Two mirrored gear trains share a toy's gearbox, and this part separates them and aligns the two case halves. From the wheel axle, rearward and up in mm, four 2 mm pins cross it at (-0.5, 21.6), (4.6, 10.6), (-14.4, 4.0) and (-24.5, 4.3). Two 2 mm axles end in it at (0, 0), turning at 220 rpm. Gears on the pins start 1.6 mm each side of its mid-plane, those on the axles 4.5 mm. The cases have tapered locating holes (2.7 mm at the mouth, 2.5 at the bottom) at (12.7, 0.2) and (-10.6, 30.4), and 2.2 mm screws pass at (12.6, 28.8), (-10.2, -7.8) and (-32.3, 7.0). A motor lies each side, axis 9 mm out and 21.6 up, flat 1.5 mm out, with end bosses of 6 mm (front face at -13.5) and 10 mm (rear face at -38.5). An upright cam at -24.5, its top face 1.0 up, must not rise: a pinion on the front pin clears that face by only 0.2 mm. The cam's bore opens 2.55 mm wide in the middle of the face. Stalled gears load a bore with up to 10 N. 100,000 a year.

Both axles turn in this plate, so it is acetal and needs no separate bearings there. Moulding puts every bore, dowel and cradle in one piece, so the line has nothing to align.

The web is 1.5 mm thick. Round each pin and the axle it rises to a 4.2 mm pad, 1.5 mm from the mid-plane, so the pins' gears rub on small faces 0.1 mm away. The axle bore is 2.15 mm and the pin bores 2.1.

Dowels 3.5 mm long stand on both faces and enter the cases before any screw. Cradles take the motors' end bosses with 0.2 mm of play, and two low ribs back each motor's flat.

The front lower corner is cut away for the cam. A flat foot, 5 mm long and centred under the front pin, reaches down to 0.1 mm above the cam's face, and stops the cam before the pinion's tips touch the face at 0.2 mm. A rounded lobe of 3 mm radius about the pin, 0.3 mm above the face, would not: only 1.5 mm thick, it would stand over the mouth of the cam's bore and touch after 0.48 mm. The foot reaches 1.2 mm past that mouth at each end.

The part in CadQuery (millimetres):

```python
"""Centre plate. Parts the two trains, lines up the cases, carries the inner ends of the axles and the middles of the pins, and keeps the cam down.

x runs to the toy's left from the plate's mid-plane, y rearward, and z up from the floor; the wheel axle lies at y 43, z 16."""

import math
import cadquery as cq

WALL = 1.7
BELLY = 3.5  # the toy's flat underside, above the floor
FLOOR = BELLY + WALL
DRAFT = 0.6
SLOPE = math.tan(math.radians(DRAFT))
CORNER_R = 0.7
PLAY = 0.2
RIB, LEAD_IN = 1.1, 0.3
CLEAR_D = 2.4
CAM_AT = (0, 18.5)
CAM_FACE = 17
MODULE = 0.5
MESH_PLAY = 0.1
PINION, CLUSTER, AXLE_GEAR, IDLER, TAKE_OFF = (10, 0.3), (38, -0.3), (36, -0.3), (24, 0), (16, 0)
CROWN_DEPTH = (2.3, 3.3)  # of its tips and its face, from the pinion's axis
PIN_D = 2
GEAR_HUB_D = 4.2
WHEEL_D = 32
AXLE = (43, WHEEL_D / 2)  # y and z, as for every axis of the gearbox
CROWN_AXIS = (42.5, 37.6)
TAKE_OFF_AXIS = (CAM_AT[1], CAM_FACE + CROWN_DEPTH[1])
MOTOR_X, MOTOR_Y = 9, 29.5  # its front face
MOTOR_D = 20
MOTOR_FLATS = 15
MOTOR_L = 25
MOTOR_NOSE, MOTOR_TAIL = (6, 1.6), (10, 2)
PLATE_T = 1.5
PAD_X = 1.5
CASE_WALL = 1.3
MOTOR_ROOM_Y = 41.3
CASE_H = MOTOR_D / 2 + 0.3 + CASE_WALL  # from the motor's axis
TOWER_TOP = 48.2
CASE = [(28.5, 8), (31, FLOOR + 0.1), (51.5, FLOOR + 0.1), (59.3, 17), (59.3, 45), (56, TOWER_TOP), (34, TOWER_TOP), (26, 41), (8, 41), (8, 21), (13, 16), (24, 16)]
CASE_SCREWS = {(55.6, 44.8): "right", (32.8, 8.2): "left", (10.7, 23): "right"}  # and the side of its head; the right wheel hides the lowest
DOWELS, DOWEL_D, DOWEL_L = [(55.7, 16.2), (32.4, 46.4)], 2.5, 3.5  # on both faces of the centre plate
CAM_ROOM = (29.5, 18.6)
CAM_FOOT = (5, 0.1)  # length of the foot that keeps the cam down, longer than the cam's bore is wide, and its gap above the cam's face


def polar(r, degrees, about=(0, 0)):
    return about[0] + r * math.cos(math.radians(degrees)), about[1] + r * math.sin(math.radians(degrees))


def rounds(places, d):
    """Pin holes, and hubs too short to need draft."""
    return cq.Workplane("YZ").pushPoints(places).circle(d / 2).extrude(PAD_X, both=True)


def centres(a, b):
    return MODULE * ((a[0] + b[0]) / 2 + a[1] + b[1]) + MESH_PLAY


def meeting(a, from_a, b, from_b):
    """Where an axis lies at those distances from two others, to the right of the way from a to b."""
    d = math.dist(a, b)
    spread = math.degrees(math.acos((from_a ** 2 + d ** 2 - from_b ** 2) / (2 * from_a * d)))
    return polar(from_a, direction(a, b) - spread, a)


def direction(a, b):
    return math.degrees(math.atan2(b[1] - a[1], b[0] - a[0]))


CLUSTER_AXIS = meeting(AXLE, centres(AXLE_GEAR, PINION), CROWN_AXIS, centres(CLUSTER, PINION))
IDLER_AXIS = meeting(AXLE, centres(AXLE_GEAR, IDLER), TAKE_OFF_AXIS, centres(IDLER, TAKE_OFF))
PINS = [CROWN_AXIS, CLUSTER_AXIS, IDLER_AXIS, TAKE_OFF_AXIS]
MOTOR_Z, MOTOR_BACK = CROWN_AXIS[1], MOTOR_Y - MOTOR_L
ROOM_Y = (MOTOR_BACK - 0.3 - CASE_WALL, MOTOR_ROOM_Y)

part = cq.Workplane("YZ").polyline(CASE).close().extrude(PLATE_T / 2, both=True).edges("|X").fillet(CORNER_R + CASE_WALL)
motor_room = (
    cq.Workplane("YZ")
    .moveTo(sum(ROOM_Y) / 2, MOTOR_Z)
    .rect(ROOM_Y[1] - ROOM_Y[0], 2 * CASE_H)
    .extrude(PLATE_T / 2, both=True)
    .edges("|X")
    .fillet(CORNER_R + CASE_WALL)
)
cam_room = cq.Workplane("YZ").moveTo(CAM_ROOM[0] - 15, CAM_ROOM[1] - 10).rect(30, 20).extrude(PLATE_T, both=True)
foot_h = CROWN_DEPTH[1] - CAM_FOOT[1]
cam_foot = (
    cq.Workplane("YZ")
    .moveTo(TAKE_OFF_AXIS[0], TAKE_OFF_AXIS[1] - foot_h / 2)
    .rect(CAM_FOOT[0], foot_h)
    .extrude(PLATE_T / 2, both=True)
)
motor_ribs = (
    cq.Workplane("YZ")
    .pushPoints([(MOTOR_BACK + 4, MOTOR_Z), (MOTOR_Y - 4, MOTOR_Z)])
    .rect(RIB, 12)
    .extrude(MOTOR_X - MOTOR_FLATS / 2 - 0.05, both=True)
)
part = part.union(motor_room).cut(cam_room).union(cam_foot)
part = part.union(rounds([AXLE, *PINS], GEAR_HUB_D)).union(motor_ribs)

for y, z in DOWELS:
    cone = cq.Solid.makeCone(DOWEL_D / 2 + SLOPE * DOWEL_L, DOWEL_D / 2, DOWEL_L, cq.Vector(PLATE_T / 2, y, z), cq.Vector(1, 0, 0))
    dowel = cq.Workplane(obj=cone).faces(">X").edges().chamfer(LEAD_IN)
    part = part.union(dowel).union(dowel.mirror("YZ"))

# Cradles for the motor's two bosses, which close the notches of the case
for y, d in ((MOTOR_Y + 0.3 + RIB / 2, MOTOR_NOSE[0]), (ROOM_Y[0] + CASE_WALL / 2, MOTOR_TAIL[0])):
    height = MOTOR_X - d / 3 - PLATE_T / 2
    grow = SLOPE * height
    boss = cq.Workplane("XZ", origin=(MOTOR_X, y, MOTOR_Z)).circle((d + PLAY) / 2).extrude(RIB, both=True)
    cradle = (
        cq.Workplane("YZ", origin=(PLATE_T / 2, y, MOTOR_Z))
        .rect(RIB + 2 * grow, d - PLAY + 2 * grow)
        .extrude(height, taper=DRAFT)
        .cut(boss)
    )
    part = part.union(cradle).union(cradle.mirror("YZ"))

part = part.cut(rounds([AXLE], PIN_D + 0.15)).cut(rounds(PINS, PIN_D + 0.1))

# Lead-in chamfers of the holes
for y, z in [AXLE, *PINS]:
    mouth = cq.Workplane(
        obj=cq.Solid.makeCone(PIN_D / 2 + LEAD_IN, PIN_D / 2 - LEAD_IN, 2 * LEAD_IN, cq.Vector(PAD_X, y, z), cq.Vector(-1, 0, 0))
    )
    part = part.cut(mouth).cut(mouth.mirror("YZ"))

part = part.cut(rounds(list(CASE_SCREWS), CLEAR_D))

result = part
```
